One shaft drives all three phases of a 12 kV switch. On it, each phase needs a crank that works two things: a pair of rods to the vacuum contacts, and a link to the isolating blades.

Datum: the shaft's axis and the phase's middle plane, seen from the front with the switch closed; angles run anticlockwise from the right. The shaft is a 22 mm hexagon, pushed in endwise after the cranks are in place. Nothing else holds the crank along it.

The rods' 10 mm pin is 31 mm out at 63°. The rods lie either side, inner faces 50.6 mm apart, and load the pin with about 2,280 N. The link's 10 mm pin is 40 mm out at 30°. The link lies in the middle plane, 19 mm thick with an eye 22 mm across, and pulls with up to about 400 N.

Opening turns the shaft 60° clockwise. A transformer's flat top lies 37 mm below the axis. Annual quantity: 6,000.

Rods outside and link inside suggest one thick plate with a slot. Its outline is the same through the whole width, so I saw 50 mm lengths from a 6061-T6 extrusion and broach the hexagon; 6,000 a year carry the die.

The 50 mm width leaves 0.3 mm to each rod. The slot for the link is 19.6 mm wide, again 0.3 mm a side. Its root is 27 mm from the axis, 2 mm behind the link's eye, and at least 14 mm of metal remains before the hexagon.

Both pins sit in eyes of 10 mm radius. With the switch open, the link's eye is the lowest point, 30 mm below the axis, and clears the transformer by 7 mm.

Aluminium is hard enough for the rods' pin. Counting only the metal either side of the slot, 2,280 N / (10 × 30.4 mm²) gives 7.5 MPa.

A radial M6 hole in the hub takes a set screw, which fixes the crank along the shaft once that is in.

The part in build123d (millimetres):

```python
"""Shaft crank."""

from math import acos, atan2, cos, degrees, dist, radians, sin
from build123d import *

def polar(angle, r, aside=0.0, about=(0, 0)):
    """The point r along a ray and aside of it, anticlockwise."""
    a = radians(angle)
    return about[0] + r * cos(a) - aside * sin(a), about[1] + r * sin(a) + aside * cos(a)


def heading(a, b):
    return degrees(atan2(b[1] - a[1], b[0] - a[0])) % 360


def crank_angle(centre, crank, pin, link, side):
    """Where a crank stands whose link ends on a given pin."""
    d = dist(centre, pin)
    return heading(centre, pin) + side * degrees(acos((crank**2 + d**2 - link**2) / (2 * crank * d)))


END_PLAY = 0.3
MAIN_AXIS = (0, 205)
SHAFT_HEX = 22
PIN_D = 10
BELL_PIVOT = (72, 358)
BELL_ARM = (-30, 20)
CRANK_W = 50
ROD_CRANK = 31
ROD_L = 148
BLADE_HINGE = (150, 290)
BLADE_PIN_R = 40
LINK_CRANK, LINK_L, LINK_T, FORK_ROOT = 40, 118, 19, 27
BELL_PIN = (BELL_PIVOT[0] + BELL_ARM[0], BELL_PIVOT[1] + BELL_ARM[1])
BLADE_PIN = (BLADE_HINGE[0], BLADE_HINGE[1] - BLADE_PIN_R)
ROD_ANGLE = crank_angle(MAIN_AXIS, ROD_CRANK, BELL_PIN, ROD_L, -1)
LINK_ANGLE = crank_angle(MAIN_AXIS, LINK_CRANK, BLADE_PIN, LINK_L, 1)
CRANK_SCREW_WAY = 210  # degrees, switch closed; on a flat of the hexagon. With the shaft turned halfway open it points level to the left, and a long key reaches it above the transformer


def outline(*points, plane=Plane.XY):
    """A polygon; a third number rounds that corner, or chamfers it if negative."""
    with BuildSketch(plane) as sketch:
        Polygon(*[p[:2] for p in points], align=None)
        for p in points:
            if len(p) > 2:
                (fillet if p[2] > 0 else chamfer)(sketch.vertices().sort_by_distance((p[0], p[1], 0))[0], abs(p[2]))
    return sketch.sketch


def discs(d, *places, plane=Plane.XY):
    with BuildSketch(plane) as sketch:
        with Locations(*(places or [(0, 0)])):
            Circle(d / 2)
    return sketch.sketch


def hexagon(across, plane=Plane.XY):
    with BuildSketch(plane) as sketch:
        RegularPolygon(across / 2, 6, major_radius=False)
    return sketch.sketch


def web(*eyes, plane=Plane.XY):
    """The tangent outline round (x, y, radius) eyes, listed anticlockwise."""
    pairs = list(zip(eyes, eyes[1:] + eyes[:1]))
    normals = [heading(a, b) - degrees(acos((a[2] - b[2]) / dist(a[:2], b[:2]))) for a, b in pairs]
    with BuildSketch(plane) as sketch:
        with BuildLine():
            for (a, b), n, following in zip(pairs, normals, normals[1:] + normals[:1]):
                Line(polar(n, a[2], about=a), polar(n, b[2], about=b))
                CenterArc(b[:2], b[2], n, (following - n) % 360)
        make_face()
    return sketch.sketch


rod, link = polar(ROD_ANGLE, ROD_CRANK), polar(LINK_ANGLE, LINK_CRANK)
with BuildPart() as crank:
    extrude(web((0, 0, 20), (*link, 10), (*rod, 10)), CRANK_W / 2, both=True)
    extrude(outline(*[polar(LINK_ANGLE, r, aside) for r, aside in ((FORK_ROOT, -30), (60, -30), (60, 30), (FORK_ROOT, 30))]), LINK_T / 2 + END_PLAY, both=True, mode=Mode.SUBTRACT)
    extrude(hexagon(SHAFT_HEX + 0.1), CRANK_W, both=True, mode=Mode.SUBTRACT)
    extrude(discs(PIN_D, rod, link), CRANK_W, both=True, mode=Mode.SUBTRACT)
    extrude(discs(6, plane=Plane.YZ.rotated((0, 0, CRANK_SCREW_WAY))), 21, mode=Mode.SUBTRACT)

result = crank.part
```
